An ion gauge measures the tiny current of ions that land on an electrode along the axis of its grid. Design that electrode. Heights are measured from the free end of its supporting pin, positive away from the pin.

- The pin is 1.0 mm thick, lies on the same axis, and is free over the last 4 mm of its length.
- A cap with a 2.4 mm hole lies from 3.1 to 3.4 mm. The electrode must pass it centrally.
- The grid, 8 mm across, reaches from 3.9 to 22.0 mm. At least 14 mm of the electrode must lie inside it, without coming out at the far end.
- X-rays from the grid cause a false current in proportion to the surface they strike, so keep that small.
- The gauge is mounted in any attitude, runs hot and sees high vacuum.
- Quantity: 2,000 a year.

Small surface and straightness pull against each other, which points to the stiffest fine wire: tungsten, 0.2 mm thick. The 16 mm inside the grid has a surface of only π x 0.2 x 16 = 10 mm². Held at one end and lying level, 20 mm of it sags about 4 µm, so attitude does not matter.

The pin occupies the axis, so the wire starts beside it. It laps the pin over 2.5 mm for resistance welding, 0.58 mm off centre. Just past the pin's end it steps over at 25° and is on the axis by 2 mm, before it reaches the cap.

Both bends have a 1 mm radius, five times the wire, because tungsten splits in tight bends. The tip ends at 20 mm, 2 mm short of the grid's end. Straightened wire is bent, cut to length and cleaned for vacuum.

CAD program (OpenSCAD, mm):

```openscad
// Collector. Starts beside the centre pin, then steps over onto the grid's axis.
// Z = 0 is the pin's free end, and Z points towards the pin: the brief's heights are negative here.

$fn = 96;

PIN_D = 1;
WIRE = 0.2;
SET_DOWN = 0.02;
LAP = 2.5;
COLLECTOR_L = 20;
JOG_Z = 0.5;
JOG_ANGLE = 25;
JOG_R = 1;
JOG = (PIN_D + WIRE) / 2 - SET_DOWN;

jog_end = JOG_Z + JOG / tan(JOG_ANGLE);
bend = JOG_R * tan(JOG_ANGLE / 2);  // from a corner to the start of its arc
bend_steps = 16;

// Stations down the wire: [x, z, tilt of the section]
path = concat(
    [[JOG, LAP, 0]],
    [for (i = [0:bend_steps])
        let (a = -JOG_ANGLE * i / bend_steps)
        [JOG - JOG_R + JOG_R * cos(a), bend - JOG_Z + JOG_R * sin(a), a]],
    [for (i = [0:bend_steps])
        let (a = -JOG_ANGLE * (1 - i / bend_steps))
        [JOG_R - JOG_R * cos(a), -jog_end - bend - JOG_R * sin(a), a]],
    [[0, -COLLECTOR_L, 0]]
);

// Round wire of diameter d along stations in the XZ plane, from top to bottom
module wire(path, d) {
    n = $fn;
    last = len(path) - 1;
    points = [for (p = path, j = [0:n - 1])
        let (t = 360 * j / n, u = d / 2 * cos(t))
        [p[0] + u * cos(p[2]), d / 2 * sin(t), p[1] + u * sin(p[2])]];
    sides = [for (i = [0:last - 1], j = [0:n - 1])
        let (k = (j + 1) % n, a = i * n, b = a + n)
        each [[a + j, a + k, b + k], [a + j, b + k, b + j]]];
    top = [for (j = [n - 1:-1:0]) j];
    bottom = [for (j = [0:n - 1]) last * n + j];
    polyhedron(points, concat([top], sides, [bottom]), convexity = 4);
}

wire(path, WIRE);
```
